A suction table has hollow deck panels: a drilled top, a core of ribs and a closed underside. This part is the underside.

Datum: the middle of one short edge of the panel, with x across and y along it.

- Core: aluminium tubes 25 mm square. The outer ones form a frame of 910 x 1438 mm. Ribs run lengthwise at x = 0, ±150 and ±300; they are 1240 mm long and stop 99 mm short of each short edge, so that air passes round their ends. Everything is bonded.
- A hose connector with a 32 mm way and a 60 mm flange is bonded underneath at x = 75, y = 289.
- Six levelling pads, 40 mm in diameter, are bonded underneath at x = ±150, y = 159, 719 and 1309.
- Suction inside the panel: up to 160 mbar. The skin may draw in by 1 mm at most between ribs.
- Keep it light; the panel is lifted by hand.
- Quantity: 480 a year.

Suction pulls the skin up between the ribs, where 125 mm is free. Taken as fixed at the ribs, a 1.5 mm aluminium sheet draws in 0.016 x 125⁴/(384 x 70,000 x 0.281) = 0.5 mm. A 1 mm sheet would draw in 1.7 and fail the limit. The stress is 56 MPa, well below the yield of 5052-H32.

Aluminium expands with the ribs, so the bond isn't sheared when the room warms up. The sheet weighs 5.3 kg.

The outline follows the frame, 910 x 1438. One 32 mm hole at x = 75, y = 289 meets the connector's way. It lies midway between two ribs, so the air path is clear and the flange has flat sheet round it. The pads need no holes, because they are bonded.

Outline and hole are laser-cut in one pass, with no bends.

The part in CadQuery (millimetres):

```python
"""Lower skin. The origin lies 1 mm outside the middle of the panel's short edge, so each y here is 1 more than from that edge."""

import cadquery as cq

DECK_Y = 1440
DECK_X = 912
SKIN_LOW = 1.5
PANEL_GAP = 1
PORT = (75, 290)
PORT_D = 32

result = (
    cq.Workplane("XY", origin=(0, DECK_Y / 2, 0))
    .rect(DECK_X - 2 * PANEL_GAP, DECK_Y - 2 * PANEL_GAP)
    .extrude(SKIN_LOW)
    .cut(cq.Workplane("XY").moveTo(*PORT).circle(PORT_D / 2).extrude(SKIN_LOW))
)
```
